- Keeps dust off an encoder's code disc, aims the light source at it and carries the main board.
- Datum: the encoder's deck (z = 0) and the spindle axis; "down" is -Y.
- Deck: a centring step 48.8 mm across and 1 high; M2.5 threads on a 59 mm circle at 45°.
- Disc: 46 mm across, turning at z = 5.9 to 6.9.
- Detector board: 32 mm wide, at z = 3.5 to 4.5. It runs outward from under the disc, on the -Y side, and is fitted first.
- Main board: underside at z = 13.5, screwed through to the deck.
- Emitter: a TO-46 can soldered under the main board, 19.5 mm below the axis. The can is 4.7 mm across, its rim 5.4 mm and, with the insulating foot, 1 thick, and it is 5.8 long. An index tab 1.2 mm wide reaches 4 mm from its centre at 45°.
- About 90 °C, no load but the board and the clamp of its four screws.
- 12,000 a year.

One moulding in PBT-GF30 aims the emitter and carries the board, but does the dust job only in part. It holds its shape at 90 °C, but for some creep under its screws. The mould parts at the top face.

The dust ring has a 49 mm bore, which fits over the deck's step and leaves about 1.4 mm round the disc. Its wall is 1.6 mm at the foot. An opening 33 mm wide and 5.5 mm high lets the ring go down over the detector board. Round the board it stays open, 1 mm above and, over the deck's step, up to 2.5 mm below. So the ring only screens the disc from dust, and the encoder's sealed cap has to keep it out.

Four 6 mm columns, 13.5 mm high, set the main board's height. Long screws pass through them into the deck. Under their clamp the plastic creeps at 90 °C and the screws lose tension, so they are set with thread lock.

The emitter sits in a 4.8 mm hole, which aims it. Its seat is 4.5 mm deep and ends 2.1 mm above the disc. The rim lies in a recess 1.3 mm deep, and the tab in a notch 2 mm wide that is open at its end. Both leave 0.3 mm free in depth, so the board rests on the columns and not on the can.

The model, in CadQuery:

```python
"""Emitter holder."""

from math import radians, tan
import cadquery as cq

CLEAR = {2.5: 2.9, 3: 3.4, 4: 4.5, 5: 5.5, 8: 9}
ENCODER_AT = 124
REAR_BEARING, REAR_BEARING_AT = (30, 62, 16), 94  # 6206
SMALL_BEARING = (10, 19, 5)  # 6800
SPACER_L = 1.2
HUB_T = 4.5
HUB_NECK_L = 2
HUB_L = HUB_T + HUB_NECK_L
HUB_AT = REAR_BEARING_AT + REAR_BEARING[2]
SLIDER_WEB = 1.6
SLIDER_FLOAT = 0.85
DECK_Z = 10
SPINDLE_Z = HUB_AT + 2 * HUB_L + SLIDER_WEB + 2 * SLIDER_FLOAT - ENCODER_AT
BOSS_Z = SPINDLE_Z + 2 * SMALL_BEARING[2] + SPACER_L
DETECTOR_W = 32
DETECTOR_T = 1
TRACK_R = 19.5
HOLDER_BORE, HOLDER_WALL, HOLDER_H, HOLDER_PCD, COLUMN_D = 49, 1.6, 13.5, 59, 6
EMITTER_D = 4.7
EMITTER_RIM_D = 5.4
EMITTER_RIM_T = 1
EMITTER_SEAT = 4.5
EMITTER_TAB_W, EMITTER_TAB_R, EMITTER_TAB_ANGLE = 1.2, 4, 45  # the index tab on the rim of a TO-46 can, beside the cathode
RIM_ROOM, TAB_PLAY = EMITTER_RIM_T + 0.3, 0.4  # in the emitter's seat


def lean(height, angle):
    return height * tan(radians(angle))


def half_section(*points):
    """What a revolve about Z turns, from (diameter, z) points."""
    return cq.Workplane("XZ").polyline([(d / 2, z) for d, z in points]).close()


def tab_notch():
    """Room for the emitter's index tab, open through the wall of its seat"""
    return (
        cq.Workplane("XY", origin=(0, -TRACK_R, HOLDER_H))
        .transformed(rotate=(0, 0, EMITTER_TAB_ANGLE))
        .rect(EMITTER_TAB_R + 2 * TAB_PLAY, EMITTER_TAB_W + 2 * TAB_PLAY, centered=(False, True))
        .extrude(-RIM_ROOM, taper=3)
    )


def make_emitter_holder():
    """The dust ring round the disc, with the emitter's seat and four columns for the main board"""
    outside, draft = HOLDER_BORE + 2 * HOLDER_WALL, 2 * lean(HOLDER_H, 0.6)
    seat_web = HOLDER_BORE / 2 - TRACK_R + 1
    return (
        half_section((HOLDER_BORE, 0), (outside, 0), (outside + draft, HOLDER_H), (HOLDER_BORE - draft, HOLDER_H))
        .revolve(360, (0, 0, 0), (0, 1, 0))
        .copyWorkplane(cq.Workplane("XY", origin=(0, 0, HOLDER_H)))
        .polarArray(HOLDER_PCD / 2, 45, 360, 4)
        .circle(COLUMN_D / 2)
        .extrude(-HOLDER_H, taper=0.6)
        .polarArray(HOLDER_PCD / 2 - COLUMN_D / 2, 45, 360, 4)
        .rect(2, 2)
        .extrude(-HOLDER_H, taper=0.6)
        .pushPoints([(0, -TRACK_R)])
        .circle(EMITTER_RIM_D / 2 + HOLDER_WALL - 0.2)
        .extrude(-EMITTER_SEAT, taper=1)
        .pushPoints([(0, -TRACK_R - seat_web / 2)])
        .rect(4, seat_web)
        .extrude(-EMITTER_SEAT, taper=1)
        .polarArray(HOLDER_PCD / 2, 45, 360, 4)
        .circle(CLEAR[2.5] / 2 + 0.1)
        .cutBlind(-HOLDER_H, taper=0.6)
        .pushPoints([(0, -TRACK_R)])
        .cboreHole(EMITTER_D + 0.1, EMITTER_RIM_D + 0.3, RIM_ROOM)
        .cut(tab_notch())
        # the way out for the detector board
        .copyWorkplane(cq.Workplane("XY"))
        .pushPoints([(0, -HOLDER_BORE / 2)])
        .rect(DETECTOR_W + 1, 14)
        .cutBlind(BOSS_Z + DETECTOR_T + 1 - DECK_Z, taper=1)
    )


result = make_emitter_holder()
```
